The base is the fixed lower housing of a 2U rack-mounted fibre panel. A drawer slides in it. Datum: centre of width, front of the rack ears, underside.

- Outer width 430 mm; rear no further back than y 300.
- Rack ears on both sides: M4 screws from outside at y 13 and 29, z 19 and 69.
- Slides, 35 mm high and 12.7 to 13.5 mm wide, either side of a 401.2 mm drawer: M4 screws from outside at y 50, 150 and 250, z 44.
- A cover drops inside the walls: M3 screws at y 60 and 250 on the sides and x ±90 at the rear, all at z 70.
- The drawer's underside runs at z 4.5, a shelf under it at z 2.5.
- Two cable fittings, 31 mm across, pass through the rear at x ±107, z 28.5, and travel 220 mm with the drawer.
- The drawer's own M5 earth stud, at x 0, z 28.5, also passes through the rear and reaches y 284 when the drawer is shut.
- M5 earth stud at the rear, x 185, z 33.
- The ears carry the whole 9 kg panel, centred 140 mm back.
- Indoors; 3,000 a year.

One sheet can do all of this: a floor with two sides and a rear wall folded up. I use 1.2 mm DC01, laser cut, folded and powder coated. It is thick enough for clinch nuts, so the ear screws need no loose nuts inside the body.

The panel's moment is 88 N x 140 mm = 12.4 N m, half to each side. Four screws 26 mm from their common centre share that at about 60 N each, which the sheet bears easily.

The walls are 80 mm high and the body 280 mm deep. The rear has one hatch, 320 x 46 mm with R15 corners, instead of three close holes: the fittings pass about 2 mm above its edge guard, and the cables can wander sideways as the drawer moves. The rear corners have 3 mm reliefs and stay open, so nothing is welded. The floor starts 26 mm behind the front.

The part in CadQuery (millimetres):

```python
"""Base. Floor, two sides, and a rear wall with a hatch for the drawer's glands"""

import cadquery as cq

SIDES = (-1, 1)
sheet = 1.2
bend_r = 1.2
corner_r = 3
relief, corner_gap = 3, 0.5  # where two bends meet
M3, M4, M5 = 3, 4, 5
clear_d = {M3: 4, M4: 5}  # wide enough to set folded and coated pieces
clinch_hole = {M4: 5.4}
height = 88
width, depth = 430, 280
floor_front = 26
base_h = 80
ear_screw_y, ear_screw_pitch = (13, 29), 50
cover_screw_x, cover_screw_y, cover_screw_z = 90, (60, 250), 70
hatch = (320, 46)
hatch_r = 15
hatch_z = 33
outer_screw_y = (50, 150, 250)
earth_x = 185

# (y, z) on both side walls
ear_screws = [(y, height / 2 + s * ear_screw_pitch / 2) for y in ear_screw_y for s in SIDES]
cover_screws = [(y, cover_screw_z) for y in cover_screw_y]
outer_screws = [(y, height / 2) for y in outer_screw_y]
# (x, z) on the rear wall
rear_cover_screws = [(s * cover_screw_x, cover_screw_z) for s in SIDES]
base_earth = [(earth_x, hatch_z)]

# A sheet with its sides folded up, open at the front
part = (
    cq.Workplane("XY")
    .box(width, 2 * depth, base_h, centered=(True, True, False))
    .edges("<Z")
    .fillet(bend_r + sheet)
    .faces(">Z")
    .shell(-sheet)
    .cut(cq.Workplane("XY").box(width, 2 * depth, 2 * base_h).translate((0, -depth, 0)))
)

# The rear corners are relieved and left open
notch, slit = 2 * relief, 2 * (sheet + corner_gap)
corners = cq.Workplane("XY").pushPoints([(s * width / 2, depth) for s in SIDES])
part = part.cut(corners.box(notch, notch, notch, combine=False))
part = part.cut(corners.box(slit, slit, 2 * base_h, combine=False))

part = part.cut(cq.Workplane("XY").box(width, 2 * floor_front, 2 * relief))
part = part.edges("|X").edges("<Y").fillet(corner_r)

part = part.cut(
    cq.Workplane("XZ", origin=(0, depth, hatch_z))
    .rect(*hatch)
    .extrude(sheet)
    .edges("|Y")
    .fillet(hatch_r)
)

for places, d in ((ear_screws, clinch_hole[M4]), (cover_screws, clear_d[M3]), (outer_screws, clear_d[M4])):
    part = part.cut(cq.Workplane("YZ").pushPoints(places).circle(d / 2).extrude(width, both=True))

for places, d in ((rear_cover_screws, clear_d[M3]), (base_earth, M5)):
    part = part.cut(
        cq.Workplane("XZ", origin=(0, depth, 0)).pushPoints(places).circle(d / 2).extrude(sheet)
    )

result = part
```
